Inside a gas grill's burner case, five burners stand one above the other, and their taps are to the right. The burner cases reach about 250 °C. Shade the taps from them. One per grill, 200 a year.

Measure right from the burners' edge, and back from the plane that they are screwed to. The nearest tap fittings are 33 mm to the right. The front wall's inside is about 6 mm ahead of the plane. Gas jets and thermocouple leads cross from right to left, from 56 mm behind it.

Floor and top frame are stainless, 879 mm apart, and the part can be welded to both. The case tilts around a fixed cross tube. Seen from the case, the tube sweeps from 28 to 82 mm behind the plane, up to 26 mm above the floor.

The only load is its own weight.

Blocking radiation takes only a thin sheet in the line of sight. This is a flat strip of 1.21 mm stainless 304, laser cut, 875 mm high and 54 mm deep. It stands 5 mm from the burners, which leaves air on both sides.

Its front edge starts 4 mm ahead of the burners' plane, close to the wall. Its rear edge ends 50 mm behind the plane, so jets and leads pass behind it and it needs no holes for them.

A notch at the lower rear corner clears the cross tube. It begins 2 mm ahead of the tube and ends 7 mm above it, and is open to the rear, where the tube moves as the case tilts.

The strip is welded only at the top, and its foot ends 4 mm above the floor. A strip that fills the whole height and is welded at both ends bows when it runs hotter than the shell. At 50 K hotter it grows by 879 x 0.000017 x 50 = 0.75 mm, and between fixed ends it bows by 2/π x √(879 x 0.75) = 16 mm, but the burners are 5 mm away. About 5 K is enough to touch them.

With its foot free, the strip grows downward instead. Even 230 K hotter than the shell, it grows by only 875 x 0.000017 x 230 = 3.4 mm, and the top of the notch comes down by 846 x 0.000017 x 230 = 3.3 mm, which leaves it 3.7 mm clear of the tube. If one edge runs hotter than the other the strip can still curve, and that has to be tested.

Two tabs on the floor, one on each side of the strip, keep its foot off the burners. They are asked of the floor's designer: 15 mm high and 20 mm long, from 3 to 23 mm behind the burners' plane, which is ahead of the tube. They stand 2 mm apart, which leaves the strip 0.4 mm of play on each side.

CAD program (FreeCAD, mm):

```python
"""Heat baffle. x runs right, y back and z up. The burners' edge is at x = 551, the plane they are screwed to at y = 615.9, and the floor's top at z = 215."""

import math
import FreeCAD as App
import Part
from FreeCAD import Vector

SKIN = 1.21
TILT = 8
COOKER_Z = (215, 1094)
TILT_Z = 368
TIE, TIE_Y, TIE_LOW = (31.75, 19.05), 660, 222  # the fixed cross tube: its depth and height, its middle and its underside
TIE_TOP = TIE_LOW + TIE[1]
TILT_SWEEP = (TILT_Z - COOKER_Z[0]) * math.tan(math.radians(TILT))  # how far the case's floor moves forward as it tilts
GROWTH = 4  # room for the hot strip to grow downward, under its foot and over the tube


def span(ends):
    return ends[1] - ends[0]


def about(centre, size):
    return centre - size / 2, centre + size / 2


def wider(ends, by):
    return ends[0] - by, ends[1] + by


def block(xs, ys, zs):
    return Part.makeBox(span(xs), span(ys), span(zs), Vector(xs[0], ys[0], zs[0]))


def tie_notch(xs):
    front, back = wider(about(TIE_Y, TIE[0]), 2)
    notch = block(xs, (front, back + TILT_SWEEP), (COOKER_Z[0] - 5, TIE_TOP + 3 + GROWTH))
    along_x = [e for e in notch.Edges if e.BoundBox.XLength > span(xs) / 2 and e.Length < 2 * span(xs)]
    return notch.makeFillet(2, along_x)


# between the burners and the taps; welded only at the top, its foot slides between two tabs on the floor
xs = (556, 556 + SKIN)
baffle = block(xs, (612, 666), (COOKER_Z[0] + GROWTH, COOKER_Z[1]))
baffle = baffle.cut(tie_notch(xs)).removeSplitter()

result = baffle
Part.show(result)
```
